- Closes the top of an arm in which three 1.2 mm motor wires lie. It goes on after the motor is screwed down and before the fuselage is closed.
- Datum: the arm's ledge at the fuselage end of the gap; x runs toward the motor.
- Gap: 29 mm long, 5 mm wide, with a wire channel 2.8 mm wide in the middle. The arm's top beyond it is 2.9 mm above the ledge.
- Motor end: a pocket 4.8 mm wide runs 2.1 mm on from x 29, with its floor 3.45 mm up. The motor's round foot, 18.4 mm across and centred at x 38.5, roofs it at 4.8 mm. The foot has a 2.9 mm wire slot in its middle.
- Fuselage end: the channel continues; from x −3.7 to −2.4 the upper frame's edge crosses it, 4.8 mm up.
- 400,000 a year, so no fasteners. Only handling loads.

With no fasteners allowed, the neighbours have to hold the cover. A lip 0.9 mm thick slips into the pocket and reaches about 1.6 mm under the motor's foot. It is 4.4 mm wide, because anything narrower than the foot's 2.9 mm wire slot would lift out through it.

At the other end a 2.5 mm wide tongue runs down the channel and rises to 0.1 mm below the upper frame's edge, which traps it when the fuselage is closed.

The body is 28.4 mm long. That leaves about 0.5 mm at the fuselage end, so the cover can be hooked in with that end raised and then swung down.

The section is an upturned channel with a 0.9 mm roof and sides about 1 mm thick at the ledge. It is injection moulded in PA6-GF30, which keeps the thin lip and tongue stiff. The top edges are rounded by 0.9 mm.

CAD program (CadQuery, mm):

```python
"""Front lead cover. Here x = 0 is the fuselage end of its body, 0.5 mm toward the motor from the brief's datum; z = 0 is the ledge."""

import math
import cadquery as cq

WALL = 1.2
DRAFT = 1.0
ROTOR_X, ROTOR_Y = 59, 45.5
JOINT_Z = 15.5
PARTING_Z = 10.7
PAD_D = 19
ARM_W, CHANNEL_W, ARM_TOP = 5, 2.8, 13.6
FRONT_STRUT = ((20, -30.5), (ROTOR_X, -ROTOR_Y))
COVER_START = 3.8
COVER_ROOF = 0.9
COVER_PLAY = 0.1
ROOT_L, ROOT_W, LIP_L, LIP_W, LIP_T = 3.7, 2.5, 2, 4.4, 0.9  # the two ends of a lead cover


def lead_cover_length(arm):
    return math.dist(*arm) - PAD_D / 2 - COVER_PLAY - COVER_START


def arm_cover(length):
    high = ARM_TOP - PARTING_Z
    base = ARM_W / 2
    crown = base - high * math.tan(math.radians(DRAFT))
    channel = cq.Workplane("XY").box(length, CHANNEL_W + 0.1, high - COVER_ROOF, centered=(False, True, False))
    return (
        cq.Workplane("YZ")
        .polyline([(-base, 0), (base, 0), (crown, high), (-crown, high)])
        .close()
        .extrude(length)
        .edges("|X and >Z")
        .fillet(0.9)
        .cut(channel)
    )


arm = FRONT_STRUT

end, roof, top = lead_cover_length(arm), ARM_TOP - PARTING_Z, JOINT_Z - PARTING_Z - COVER_PLAY
tongue = ((0.5, roof - COVER_ROOF), (0.5, roof), (WALL - ROOT_L, roof), (WALL - ROOT_L, top), (-ROOT_L, top), (-ROOT_L, roof - COVER_ROOF))
lip = ((end - WALL, roof - COVER_ROOF), (end, roof - COVER_ROOF), (end, top - LIP_T), (end + LIP_L, top - LIP_T), (end + LIP_L, top), (end - WALL, top))

cover = arm_cover(end)
for side, width in ((tongue, ROOT_W), (lip, LIP_W)):
    cover = cover.union(cq.Workplane("XZ").polyline(side).close().extrude(width / 2, both=True))

result = cover
```
